- Guides an aluminium piston in its aluminium bore so that the two never touch.
- Bore 63 mm, hard anodised and polished; piston 62.4 mm across.
- Groove in the piston: 59.8 mm root diameter, 7 mm wide.
- Side load up to 92 N with the rod fully out.
- Slides at up to 1 m/s, greased, −10 to 60 °C.
- It must go on over the one-piece piston. Sealing is another part's job.
- No copper-based metal, no fluoropolymer.
- Make 6,000 a year.

The load is light: 92 N over 62.8 × 6.8 mm is 0.2 MPa. Acetal slides well on a greased anodised bore without the barred fillers, and it can be injection moulded to size.

The ring is 1.5 mm thick and 62.8 mm outside. It has 0.2 mm of play in the bore and stands 0.2 mm proud of the piston all round, so the metal stays clear when the ring bears. At 6.8 mm wide it has 0.2 mm of side play in the groove.

A 2 mm split lets it spring open over the piston. It also takes up heat growth: about 0.85 mm round the ring from 20 to 60 °C. Both outer edges are chamfered 0.3 mm. The gate lies opposite the split.

The part in build123d (millimetres):

```python
"""Wear ring."""

from build123d import *

LEAD = 0.3
WEAR_W = 7
WEAR_ROOT = 59.8
WEAR_D = 62.8
WEAR_GAP = 2
SIDE_PLAY = 0.2  # of rings in their grooves

with BuildPart() as ring:
    Cylinder(WEAR_D / 2, WEAR_W - SIDE_PLAY)
    Hole(WEAR_ROOT / 2)
    chamfer(ring.edges().filter_by(GeomType.CIRCLE).group_by(SortBy.RADIUS)[-1], LEAD)
    Box(WEAR_D, WEAR_GAP, WEAR_W, align=(Align.MIN, Align.CENTER, Align.CENTER), mode=Mode.SUBTRACT)

result = ring.part
```
